Background: two cranks in a toy robot's turret turn together and must carry a hub below them round a circle without tilting it. One part joins cranks and hub.

Datum: the turret's axis; x across, y along the heading, z up, at the middle of the stroke.
- Two eccentrics of 12.2 mm diameter and 3.75 mm throw, in phase. Their orbits are centred at z = 145, y = 0 and y = -25.1.
- Between thrust faces at x = 1.7 and a gear at x = -2.0. A small gear between the cranks has its tooth ends at x = 2.0, and the part sweeps past them. That gear's neck, 5.3 mm in diameter, passes through the part's plane at y = -12.6, z = 152.25, and the part must clear it all the way round.
- Hub socket at y = 0: 4.24 mm (x) by 6.44 mm (y), floor at z = 89.5, 5.8 mm deep. A 2 mm thread-forming screw comes up through its floor.
- On the way down: a slot 4.8 mm wide in x and 22 mm long, in a hub that moves up to 7.5 mm fore and aft relative to this part.
- Pull of 46 N, at worst 17.5 mm off the axis; 82 rpm, greased.
- 200,000 a year.

Two straps on eccentrics that turn in phase keep the part level without any other guide. A bar joins them, and a stem runs down to the hub.

The worst load is bending: 46 N x 17.5 mm = 0.81 N m. The weakest section is where the stem meets the 3 mm plate, 6.4 mm wide. There it gives 84 MPa. ABS would break, so I use PA6 with 30% glass, injection moulded.

The plate is 3 mm thick to run between the thrust face and the gear. Below it the stem thickens to 4.2 mm, which fits the socket, so the socket takes the bending and the screw only pulls. At 6.4 mm wide, the stem keeps 0.3 mm at each end of the slot when the other hub is furthest away.

The strap bores are 12.4 mm at mid-thickness and open both ways from the parting plane. The rims of straps and bar are rounded by 0.8 mm, so they slide past the small gear's teeth instead of catching. That gear's neck limits their outlines: it lies 14.5 mm from the centre of each orbit, so the straps, 7.8 mm in radius, pass it at 14.5 - 3.75 - 7.8 - 2.65 = 0.3 mm, and the top of the bar stays 0.45 mm below it. A side core forms the screw's 1.6 mm pilot.

CAD program (CadQuery, mm):

```python
"""Lower carrier. X runs along the heading, Y up and Z across: the brief's y, z and x."""

import math
import cadquery as cq

DEEP_DRAFT = 0.6  # degrees on long faces
SCREW_L = 6
PILOT = 1.6
LEAD_IN = 0.3  # at the mouth of a bore
LOWER_RING_Z = 88.5
STEM_FOOT = 1
ECCENTRIC_D, STRAP_D, CARRIER_T, STEM_T, STEM_TOP = 12.2, 15.6, 3, 4.2, 129
STRAP_EDGE = 0.8  # rounds a carrier's straps and bar, so that they slide past the ends of the idler's teeth
LOWER_STEM_HALF = 3.2
WALK_M = 0.6
PINION_TEETH = 12
WHEEL_TEETH = 36
SLACK = 0.1
CRANK_Z, IDLER_ANGLE = 145, 30
WALK_CENTRES = WALK_M * (PINION_TEETH + WHEEL_TEETH) / 2 + SLACK
CRANK_APART = 2 * WALK_CENTRES * math.cos(math.radians(IDLER_ANGLE))
CRANKS = [(0, CRANK_Z), (-CRANK_APART, CRANK_Z)]


def taper(length, draft=DEEP_DRAFT):
    return abs(length) * math.tan(math.radians(draft))


def oblong(x0, y0, x1, y1):
    return [(x0, y0), (x1, y0), (x1, y1), (x0, y1)]


def contour(corners, inset):
    """The counter-clockwise outline through corners, moved inward by inset."""
    moved = []
    for a, b, c in zip(corners[-1:] + corners[:-1], corners, corners[1:] + corners[:1]):
        before = (cq.Vector(*b) - cq.Vector(*a)).normalized()
        after = (cq.Vector(*c) - cq.Vector(*b)).normalized()
        reach = inset / (1 + before.dot(after))
        moved.append((b[0] - (before.y + after.y) * reach, b[1] + (before.x + after.x) * reach))
    return moved


def slab(corners, height):
    """An outline drawn up from the parting face, narrowing by its draft."""
    return (
        cq.Workplane("XY")
        .polyline(corners).close()
        .workplane(offset=height)
        .polyline(contour(corners, taper(height))).close()
        .loft(ruled=True)
    )


def carrier_side(half, thickness, low):
    """From its parting face: two straps that ride the eccentrics and so keep it level, a bar between them, and the root of the stem."""
    bar = (
        cq.Workplane("XY")
        .polyline(oblong(-CRANK_APART, CRANK_Z - 5, 0, CRANK_Z + 0.4)).close()
        .extrude(thickness, taper=DEEP_DRAFT)
        .faces(">Z").edges().fillet(STRAP_EDGE)
    )
    root = slab(
        [
            (-CRANK_APART, CRANK_Z - 7),
            (-6, CRANK_Z - 7.6),
            (-half, STEM_TOP + 1),
            (-half, low),
            (half, low),
            (half, STEM_TOP + 1),
            (6, CRANK_Z - 3),
            (-CRANK_APART, CRANK_Z - 3),
        ],
        thickness,
    )
    root = root.edges(cq.selectors.NearestToPointSelector((-6, CRANK_Z - 7.6, thickness / 2))).fillet(2)

    strap = (
        cq.Workplane("XY")
        .circle(STRAP_D / 2)
        .extrude(thickness, taper=DEEP_DRAFT)
        .faces(">Z").edges().fillet(STRAP_EDGE)
    )
    side = bar
    for x, y in CRANKS:
        side = side.union(strap.translate((x, y, 0)))
    side = side.union(root)

    bore_r = (ECCENTRIC_D + 0.2) / 2
    bore_h = thickness * 1.1
    bore = cq.Workplane(obj=cq.Solid.makeCone(bore_r, bore_r + taper(bore_h), bore_h))
    mouth_r = (ECCENTRIC_D + 0.25) / 2 + LEAD_IN
    depth = LEAD_IN + 0.1
    lead_in = cq.Workplane(
        obj=cq.Solid.makeCone(mouth_r - depth, mouth_r, depth, cq.Vector(0, 0, thickness - depth))
    )
    for x, y in CRANKS:
        side = side.cut(bore.translate((x, y, 0))).cut(lead_in.translate((x, y, 0)))
    return side


foot = LOWER_RING_Z + STEM_FOOT
stem = slab(oblong(-LOWER_STEM_HALF, foot, LOWER_STEM_HALF, STEM_TOP), STEM_T / 2)
pilot = cq.Workplane("ZX", origin=(0, foot - 0.1, 0)).circle(PILOT / 2).extrude(SCREW_L + 0.1)

carrier = (
    carrier_side(LOWER_STEM_HALF, CARRIER_T / 2, STEM_TOP - 1)
    .union(stem)
    .mirror("XY", union=True)
    .cut(pilot)
)

result = carrier
```
